Closes the front of a small air cylinder, seals its rod and takes the piston's end stop. Depths are from the body's front face.

- Body: 16 mm bore with a 17 mm mouth; the shoulder between them is 8.5 mm deep.
- In front, a loose retaining ring bears on the cover at 6.4 mm depth, held by a circlip.
- The piston's rubber ring, 12 mm outside and 7.1 mm inside, must meet the cover at 19 mm depth, with up to 360 N.
- Rod: 7.94 mm diameter, ground stainless, up to 500 mm/s.
- Bought seals: U-cup 8 x 12 x 3 mm on the rod, O-ring 13.5 x 1.5 mm in the bore.
- Air at up to 7 bar, proof 10.5 bar; -10 to 60 °C.
- 6,000 a year.

The stop and the retaining ring fix the length at 12.6 mm. A 16.9 mm flange, 2.1 mm thick, sits on the body's shoulder, and a 15.9 mm plug fills the bore behind it.

The U-cup's seat is 12 mm across and 3.2 mm deep, open to the front, so the seal can be changed without cutting or stretching it. Behind it the rod runs in about 9 mm of plain 8 mm bore. The part is turned in 6061-T6 and hard anodised because the rod rubs on it; the coat leaves about 0.035 mm of play.

The O-ring groove has a 13.6 mm root, which squeezes the 1.5 mm cord by about a fifth. It starts 1.9 mm behind the U-cup's seat, so the two do not weaken one section. A 30 degree lead-in eases the plug into the bore.

The part in FreeCAD (millimetres):

```python
"""Rod cover. Z = 0 is its front face, 6.4 mm inside the body's front face, and Z runs back toward the piston."""

import math
import FreeCAD as App
import Part
from FreeCAD import Vector

STROKE = 20  # the piston's travel until its rubber ring meets the cover
BORE_D = 16
LEAD_IN = 0.3
RAMP = math.tan(math.radians(30))  # slope of the lead-ins that seals pass
BODY_L = 77
MOUTH_D = 17
FRONT_MOUTH, FRONT_CLIP = 8.5, 4.3  # depths of the body's shoulder and of the circlip groove's inner wall
ROD_D = 8
BUMPER_T = 8
PISTON_HOME = 16
PISTON_L = 12
HOLDER_WEB = 2
PLUG_D, FLANGE_D = BORE_D - 0.1, MOUTH_D - 0.1
ORING_ROOT_D = 13.6
ORING_GROOVE_W = 2
COVER_GROOVE = 3
CUP_D = 12
CUP_SEAT = 3.2
SUPPORT_T = 2
CLIP_PLAY = 0.1
SHOULDER_HOME = PISTON_HOME + PISTON_L + HOLDER_WEB
ROD_COVER_X = SHOULDER_HOME + BUMPER_T + STROKE
SUPPORT_X = BODY_L - FRONT_CLIP - CLIP_PLAY - SUPPORT_T
ROD_COVER_L = SUPPORT_X - ROD_COVER_X
ROD_COVER_PLUG = BODY_L - FRONT_MOUTH - ROD_COVER_X


def turned(outline):
    """The solid that an outline of (diameter, z) corners sweeps about Z."""
    points = [Vector(d / 2, 0, z) for d, z in outline]
    face = Part.Face(Part.makePolygon(points + points[:1]))
    return face.revolve(Vector(0, 0, 0), Vector(0, 0, 1), 360)


def plain(d, depth, lead=LEAD_IN):
    """A flat-bottomed hole down from Z = 0, with a lead-in."""
    return turned([(0, 0), (d + 2 * lead, 0), (d, -lead), (d, -depth), (0, -depth)])


def sink(solid, cutter, outward, points):
    """Cuts a hole at each point of a face that looks toward outward."""
    turn = App.Rotation(Vector(0, 0, 1), Vector(*outward))
    for p in points:
        solid = solid.cut(cutter.transformed(App.Placement(Vector(*p), turn).toMatrix()))
    return solid


def groove(root, start, width):
    """The room of a seal groove."""
    return turned([(root, start), (2 * root, start), (2 * root, start + width), (root, start + width)])


def plug_outline(bore, flange, length):
    """A flange from Z = 0 and the plug that enters the bore, with its lead-in."""
    return [(bore, 0), (FLANGE_D - 2 * LEAD_IN, 0), (FLANGE_D, LEAD_IN), (FLANGE_D, flange), (PLUG_D, flange),
            (PLUG_D, length - LEAD_IN / RAMP), (PLUG_D - 2 * LEAD_IN, length), (bore, length)]


flange = ROD_COVER_L - ROD_COVER_PLUG
cover = turned(plug_outline(0, flange, ROD_COVER_L))
cover = cover.cut(groove(ORING_ROOT_D, flange + COVER_GROOVE, ORING_GROOVE_W))
cover = sink(cover, plain(ROD_D, ROD_COVER_L), (0, 0, 1), [(0, 0, ROD_COVER_L)])
cover = sink(cover, plain(CUP_D, CUP_SEAT), (0, 0, -1), [(0, 0, 0)])

result = cover.removeSplitter()
Part.show(result)
```
